This plate carries about 1 kg of control gear and screens the live bars behind it. Electricians must still reach the bar joints, fuses and transformer there without taking it off.

Origin: middle of the compartment, at the middle fixing screws; x right, y up.

- Way in: a door opening from x −193 to 187, y ±365. The door stay's bracket hangs into it at x 34 to 84, down to y 360.5; the stay's screw, fitted after the plate, reaches down to y 355.
- Fixing: steel angles from both side walls reach in to x ±163, with M6 threads at x ±175, y −330, 0 and 330.
- Rails, M5 screws: (−160, −94) and (90, −94); (−150, 196) and (−100, 196).
- Parts to reach: x −42 to 159, y 76 to 256.
- Clear cover over that access: 252 × 242, middle at (50, 171), M5 screws on 204 × 226.
- Wires: two grommets for 32 mm holes, at (−125, 316) and (−138, 11).

Indoors. 120 panels a year, one plate each.

As a screen the plate should be as large as possible, and the door opening sets that limit. At 370 × 720 mm it is 10 mm smaller than the opening each way. Under the stay's bracket 5.5 mm of height are left, so it goes straight in as long as the stay's screw is out. It overlaps the side angles by 22 mm, so no gap is left beside it.

I laser cut it from 2 mm galvanised sheet, which needs no paint indoors. Rails and cover screw into tapped M5 holes, because nuts for the cover would have to be held from behind, among the bars. With 0.8 mm pitch, 2 mm gives two and a half turns of thread; 1.5 mm would give fewer than two.

The access window is 220 × 210 mm with 8 mm corners. It frames all the joints, fuses and the transformer, and still leaves a 25 mm strip at the right edge. The cover overlaps it by 16 mm all round.

The six fixing holes are 7.6 mm for M6, to take up the welded angles' tolerance. They let the plate shift 0.8 mm, but a rail screw at (−160, −94) would come out behind it only 0.5 mm from the left angle, and could land on that. So I put this hole at x −157, which leaves 3.5 mm, or 2.7 mm with the plate shifted. The rail stays in its place: its 15 mm slots let the screw sit 3 mm off the middle. Two 32 mm holes take the grommets.

The part in OpenSCAD (millimetres):

```openscad
// Control plate.

$fn = 96;

SHEET = 2;
PARTITION_X = 478;
LEFT_MID = (SHEET + PARTITION_X) / 2;
CONTROL = [LEFT_MID, 1174];  // middle x, middle z
CONTROL_SIZE = [370, 720];  // width, height
ANGLE_HOLE = 63;
ANGLE_PITCH = 330;
CONTROL_SCREWS = [for (x = [SHEET + ANGLE_HOLE, PARTITION_X - ANGLE_HOLE], k = [-1, 0, 1]) [x, CONTROL[1] + k * ANGLE_PITCH]];
DIN_PITCH = 25;
SHORT_RAIL_SCREWS = [-122, 125];  // the left one is 3 off its slot's middle, to clear the side angle
CONTROL_RAIL_X = 205;
STRIP_Z = 1080;
CONTROL_BREAKER = [115, 1370];
// opens the control plate before the riser laps, tap fuses and transformer
HATCH = [290, 1345];
HATCH_SIZE = [220, 210];
HATCH_RIM = 16;
GROMMET_HOLE = 32;
FEED_GROMMET = [CONTROL_BREAKER[0], 1490];
CT_GROMMET = [102, 1185];
CLEAR_M6 = 6.6;

function about(size, middle = 0) = [middle - size / 2, middle + size / 2];

function corners(w, h, middle = [0, 0]) =
    [for (i = [-1, 1], j = [-1, 1]) middle + [i * w / 2, j * h / 2]];

module drill(d, at) {
    for (spot = at) translate(spot) circle(d = d);
}

// A rectangle with round corners.
module pad(size, r) {
    offset(r = r) square(size - 2 * [r, r], center = true);
}

CONTROL_RAIL_SPOTS = concat(
    [for (dx = SHORT_RAIL_SCREWS) [CONTROL_RAIL_X + dx, STRIP_Z]],
    [for (x = about(2 * DIN_PITCH, CONTROL_BREAKER[0])) [x, CONTROL_BREAKER[1]]]
);
HATCH_SCREWS = corners(HATCH_SIZE[0] - HATCH_RIM, HATCH_SIZE[1] + HATCH_RIM, HATCH);

// A plate about its middle, face on z = 0; holes are placed by (x, z) in the cabinet.
translate([0, 0, -SHEET])
linear_extrude(SHEET)
difference() {
    pad(CONTROL_SIZE, 5);
    translate(-CONTROL) {
        drill(CLEAR_M6 + 1, CONTROL_SCREWS);
        drill(5, concat(CONTROL_RAIL_SPOTS, HATCH_SCREWS));
        drill(GROMMET_HOLE, [FEED_GROMMET, CT_GROMMET]);
        translate(HATCH) pad(HATCH_SIZE, 8);
    }
}
```
